To turn a robot's head, a servo drives a gear on the hollow neck spindle, and this part sits on the servo. The spindle's gear is aluminium, with 48 teeth of module 1, a pressure angle of 20° and a width of 5 mm; its axis runs parallel, 40.5 mm from the servo's. The servo's output disc is 20 mm across and level with the gear's lower face. It has a 5.9 mm pilot, 2 mm high, and four M3 threads on a 14 mm circle. The servo gives 4.4 N m at its peak, and swings about 87° each way, many times an hour. The yearly number is 100, and the drive runs dry of dirt inside the body.

The distance between the axes fixes the teeth: 2 × 40.5 − 48 = 33. That also gears the servo down by 1.45.

At its peak the servo loads a tooth with 4.4/0.0165 = 267 N. With a width of 5 mm and a form factor of 0.37 the root sees about 145 MPa, which C45 bears easily. Steel also suits the smaller gear because its teeth are slimmer at the root, and because it runs against aluminium.

The blank is turned, hobbed, drilled and blackened. It is a plain disc without a hub: a 6 mm bore fits the servo's pilot, and four 3.4 mm holes take the screws. Between these holes and the tooth roots 6.5 mm of steel remain. The teeth are 0.1 mm thinner than nominal, for backlash.

CAD program (CadQuery, mm):

```python
"""Neck pinion."""

import math
import cadquery as cq

MODULE = 1
BACKLASH = 0.1
NECK_TEETH = (48, 33)
HORN_PCD = 14
HORN_PILOT = 6
NECK_GEAR_W = 5
CLEARANCE = {3: 3.4, 4: 4.5, 5: 5.5, 6: 6.6}


def gear_outline(teeth, phase=0):
    """Involute teeth of 20 degrees; one points along the phase angle."""
    pitch, pressure = MODULE * teeth / 2, math.radians(20)
    base, root, tip = pitch * math.cos(pressure), pitch - 1.25 * MODULE, pitch + MODULE

    def involute(a):
        return math.tan(a) - a

    def half(r):
        return (math.pi * MODULE / 2 - BACKLASH) / (2 * pitch) + involute(pressure) - involute(math.acos(min(base / r, 1)))

    def spot(r, k, side):
        a = math.radians(phase + 360 * k / teeth) + side * half(r)
        return (r * math.cos(a), r * math.sin(a))

    outline = cq.Workplane("XY").moveTo(*spot(root, 0, -1))
    for k in range(teeth):
        outline = (
            outline.lineTo(*spot(base, k, -1))
            .threePointArc(spot(pitch, k, -1), spot(tip, k, -1))
            .lineTo(*spot(tip, k, 1))
            .threePointArc(spot(pitch, k, 1), spot(base, k, 1))
            .lineTo(*spot(root, k, 1))
            .lineTo(*spot(root, k + 1, -1))
        )
    return outline.close()


pinion = (
    gear_outline(NECK_TEETH[1], 90)
    .extrude(NECK_GEAR_W)
    .faces(">Z")
    .workplane(origin=(0, 0, 0))
    .hole(HORN_PILOT)
    .faces(">Z")
    .workplane(origin=(0, 0, 0))
    .polarArray(HORN_PCD / 2, 45, 360, 4)
    .hole(CLEARANCE[3])
)

result = pinion
```
